An alternator's rotor carries sixteen equal poles, and this part makes one of them. Radii are from the shaft's axis. The laminated core is round, radius 32.5 mm and 21 mm long; low ridges, 0.6 mm high, leave parallel-sided places 11.6 mm wide. A thin non-magnetic sleeve, bored to radius 35.7 mm, is pushed over all sixteen from one end after they are glued in place. The stator's bore is at radius 36.5 mm.

We need at least 0.8 T in the gap when cold. The rotor may reach 150 °C and faces the field of a short-circuited winding. Top test speed is 7,920 rpm; the sleeve must bear the pull evenly. Leave room for adhesive above and below, and for any coating. Damp air gets in. The yearly number is 480,000.

Between core and sleeve there are 3.2 mm. The magnet takes 3.0 of them; 0.08 mm below and 0.12 mm above are left for plating and adhesive. With 1 mm of non-magnetic gap in all, NdFeB of 1.2 T gives about 1.2 × 3/4 = 0.9 T. Ferrite, at 0.4 T, could not reach the target. A grade for 180 °C leaves a margin over the rotor's 150.

Both faces are arcs about the shaft's axis, radius 32.58 and 35.58 mm. A flat-topped block would touch the sleeve along its edges only; the arc spreads a pull of about 125 N over the whole face.

The sides are parallel and 11.3 mm apart, which leaves 0.15 mm beside each ridge. The length matches the core's 21 mm. A 0.4 mm chamfer round the outer face leads the sleeve on.

It is pressed and sintered, ground on both arcs, and nickel plated against damp.

CAD program (CadQuery, mm):

```python
"""Magnet. Both arcs are ground; the chamfer round the outer one leads the sleeve on."""

import math

import cadquery as cq

CORE_LENGTH = 21
BORE_D = 73
MAGNET_T = 3
MAGNET_WIDTH = 11.3
MAGNET_CHAMFER = 0.4
AIR_GAP, SLEEVE_T = 0.5, 0.3
BOND_UNDER = 0.08
BOND_OVER = 0.12
SLEEVE_D = BORE_D - 2 * AIR_GAP
ROTOR_D = SLEEVE_D - 2 * (SLEEVE_T + BOND_OVER + MAGNET_T + BOND_UNDER)
stock = 0

inner = ROTOR_D / 2 + BOND_UNDER
r_in = inner - stock
r_out = inner + MAGNET_T + stock
half = MAGNET_WIDTH / 2
x_in = math.sqrt(r_in**2 - half**2)
x_out = math.sqrt(r_out**2 - half**2)

result = (
    cq.Workplane("XY")
    .moveTo(x_in, -half)
    .lineTo(x_out, -half)
    .threePointArc((r_out, 0), (x_out, half))
    .lineTo(x_in, half)
    .threePointArc((r_in, 0), (x_in, -half))
    .close()
    .extrude(CORE_LENGTH)
    .faces(">X")
    .edges()
    .chamfer(MAGNET_CHAMFER + stock)
)
```
